- Houses four cable terminals of a 230 V, 80 A meter.
- Datum: centre line (x), lower cable face (y), base floor (z).
- Terminals: x = ±13 and ±39; cable axes z = 7, conductors to 35 mm².
- Copper tongues, 9.2 x 2.5 mm, undersides z = 12, enter from above and reach down to y = 1.5.
- Steel cages, 14.4 x 23 mm, centred at y = 15.5, slide between z = 0.9 and 26.9.
- M5 screws, 16 mm long with 8.2 mm heads, stand on each tongue at y = 10.5 and 20.5. Screwdriver thrust must not bend the tongue.
- Base cheeks: 101.4 mm apart, recessed to 106.4 from y = 13.8 to 27.7.
- The case gasket, 1 mm wide, crosses at y = 33.75 from z = 29; the cover's edge lies at z = 32.
- Terminal cover: lands at x = 0, y = 15.5, z = 37, with an M3 screw.
- Tests: 4 kV, 8 kV impulse. Copper runs hot.
- 200,000 yearly.

Four live or neutral terminals need separate insulated rooms that stay stiff beside hot copper. Glass-filled, flame-retardant PBT does that, and moulding makes the rooms, seats and seal groove together.

- Each cage has its own pocket, 15.3 mm wide at the mouth. The pockets open to the back, so the cages drop in and the base then closes them.
- Hollows 6 mm wide between the pockets avoid thick sections.
- Cables enter through 11 mm bores. The tongues pass the upper wall in close slots, formed by a slide.
- The screw heads' undersides come to z = 12 + 2.5 + 16 = 30.5. Their seats lie at 30.3, so after 0.2 mm of give the block takes the screwdriver's thrust. There is 3.3 mm of plastic under each seat.
- The upper wall rises to z = 32 and carries the gasket across in a groove 1.6 mm wide and 3 mm deep.
- Side keys, 2.5 mm proud, locate the block in the cheeks.
- A central boss holds a threaded insert for the cover's screw.

The part in CadQuery (millimetres):

```python
"""Terminal block.

Drawn from the whole meter's origin: the lower cable face lies at y = 27 and the base floor at z = 4.
Take these off to get the brief's y and z; x is the same.
"""

import cadquery as cq

HALF, LOW = 68, 59
FLOOR = 4
SEAM = 36
WALL, RIM, DRAFT, RIB_DRAFT, PLAY = 2.5, 3.5, 1, 0.5, 0.2
SEAL_LINE = 1.75
GROOVE_W = 1.6
GROOVE_DEEP = 3
TERMINAL_SEAL = (0, 42.5)
INSERT_D = 4
POLE_PITCH, CAGE_Y, SCREW_PITCH = 26, TERMINAL_SEAL[1], 10
POLES = [POLE_PITCH * (i - 1.5) for i in range(4)]
SCREW_ROWS = (-SCREW_PITCH / 2, SCREW_PITCH / 2)
BLOCK_HALF, BLOCK_LOW, BLOCK_TOP, BLOCK_KEY, COLLAR_TOP, BLOCK_BOSS_TOP = 50.5, 27, 32, (53, 41, 54.5), 35.7, 41
ENTRY_D, ENTRY_Z = 11, 11
CAGE_W = 10.4
CAGE_L = 23
CAGE_T = 2
POCKET, POCKET_SHIFT = (CAGE_W + 2 * CAGE_T + 0.9, CAGE_L + 0.9), 5.5
SCREW_M = 5
SCREW_L = 16
SCREW_HEAD_D = 8.2
BAR_Z = 16
BAR_T = 2.5
TAB_W = 9.2
BAR_TOP = BAR_Z + BAR_T


def level(z):
    return cq.Workplane("XY", origin=(0, 0, z))


def upright(y):
    return cq.Workplane("XZ", origin=(0, y, 0))


def plate(w, h, r):
    return cq.Sketch().rect(w, h).vertices().fillet(r)


def entry(grow):
    """Round cable entry joined to the slot for the tab above it."""
    return (
        cq.Sketch()
        .push([(0, ENTRY_Z)])
        .circle(ENTRY_D / 2 + grow)
        .push([(0, BAR_TOP - 2.4)])
        .face(plate(TAB_W + 0.4 + 2 * grow, 5 + 2 * grow, 0.4 + grow))
        .reset()
        .clean()
    )


cages, between = [(x, CAGE_Y) for x in POLES], [(s * POLE_PITCH, CAGE_Y) for s in (-1, 1)]
screws, rear = [(x, CAGE_Y + y) for x in POLES for y in SCREW_ROWS], CAGE_Y + POCKET[1] / 2 + POCKET_SHIFT

key_half, key_low, key_high = BLOCK_KEY
key_y = (key_low + key_high) / 2
block = (
    level(BLOCK_TOP)
    .center(0, (BLOCK_LOW + LOW + RIM) / 2)
    .rect(2 * BLOCK_HALF, LOW + RIM - BLOCK_LOW)
    .extrude(FLOOR - BLOCK_TOP, taper=RIB_DRAFT)
)
block = block.union(
    level(BLOCK_TOP)
    .center(0, key_y)
    .rect(2 * key_half, key_high - key_low)
    .extrude(FLOOR - BLOCK_TOP, taper=RIB_DRAFT)
)

# this wall carries the gasket across
block = block.union(
    level(BLOCK_TOP)
    .center(0, LOW + (RIM - 0.1) / 2)
    .rect(2 * BLOCK_HALF, RIM + 0.1)
    .extrude(SEAM - BLOCK_TOP, taper=RIB_DRAFT)
)
block = block.cut(level(SEAM).center(0, LOW + SEAL_LINE).rect(2 * HALF, GROOVE_W).extrude(-GROOVE_DEEP))

block = block.union(
    level(BLOCK_TOP)
    .pushPoints(cages)
    .slot2D(SCREW_PITCH + 11, 11, 90)
    .extrude(COLLAR_TOP - BLOCK_TOP, taper=DRAFT)
)
block = block.union(
    level(BLOCK_TOP)
    .pushPoints([TERMINAL_SEAL])
    .circle(10.4 / 2)
    .extrude(BLOCK_BOSS_TOP - BLOCK_TOP, taper=DRAFT)
)
block = block.cut(
    level(BLOCK_BOSS_TOP).pushPoints([TERMINAL_SEAL]).circle(INSERT_D / 2).extrude(BLOCK_TOP - BLOCK_BOSS_TOP)
)
block = block.cut(level(BLOCK_TOP).pushPoints(between).rect(5, 14).extrude(-0.6))

# open to the back
block = block.cut(
    level(FLOOR).pushPoints(cages).rect(*POCKET).extrude(BLOCK_TOP - 1 - FLOOR, taper=RIB_DRAFT)
)
hollow = BLOCK_TOP - 1.8 - FLOOR
block = block.cut(
    level(FLOOR)
    .pushPoints([(s * POLE_PITCH, CAGE_Y + POCKET_SHIFT / 2) for s in (-1, 0, 1)])
    .placeSketch(plate(6, POCKET[1] + POCKET_SHIFT, 1))
    .extrude(hollow, taper=RIB_DRAFT)
)
block = block.cut(
    level(FLOOR)
    .pushPoints([(s * (key_half - 2.75), key_y) for s in (-1, 1)])
    .rect(2.5, key_high - key_low - 4)
    .extrude(hollow, taper=RIB_DRAFT)
)
corner_x = (POLES[3] + BLOCK_HALF - WALL) / 2
tab_rooms = (
    cq.Sketch()
    .push([(x, CAGE_Y + POCKET_SHIFT) for x in POLES])
    .rect(TAB_W + 3, POCKET[1])
    .push([(s * corner_x, rear - 3.5 / 2) for s in (-1, 1)])
    .rect(BLOCK_HALF - WALL - POLES[3], 3.5)
    .reset()
    .clean()
)
block = block.cut(level(FLOOR).placeSketch(tab_rooms).extrude(hollow, taper=RIB_DRAFT))

# these seats take the screwdriver's thrust
block = block.cut(
    level(COLLAR_TOP)
    .pushPoints(screws)
    .circle(SCREW_HEAD_D / 2 + PLAY)
    .extrude(BAR_TOP + SCREW_L - PLAY - COLLAR_TOP)
)
block = block.cut(
    level(COLLAR_TOP).pushPoints(screws).circle(SCREW_M / 2 + PLAY).extrude(BAR_TOP - COLLAR_TOP)
)

# cable face: sunk panel, rimmed entries, two blind holes for auxiliary terminals
poles = [(x, 0) for x in POLES]
rims = upright(BLOCK_LOW).pushPoints(poles).placeSketch(entry(1.8)).extrude(-1)
panel = (
    upright(BLOCK_LOW)
    .pushPoints([(0, 18.3)])
    .placeSketch(plate(2 * BLOCK_HALF - 4, 23, 2))
    .extrude(-1)
    .cut(rims)
)
block = block.cut(panel)
block = block.cut(
    upright(BLOCK_LOW)
    .pushPoints(poles)
    .placeSketch(entry(0))
    .extrude(BLOCK_LOW - CAGE_Y, taper=RIB_DRAFT)
)
block = block.cut(
    upright(BLOCK_LOW + 1).pushPoints([(x, 24) for x, _ in between]).circle(5.6 / 2).extrude(-1.5, taper=30)
)
block = block.cut(
    upright(LOW + RIM)
    .pushPoints([(x, BAR_Z + BAR_T / 2) for x in POLES])
    .rect(TAB_W + 2 * 0.12, BAR_T + 2 * 0.12)
    .extrude(LOW + RIM - CAGE_Y, taper=RIB_DRAFT)
)

result = block
```
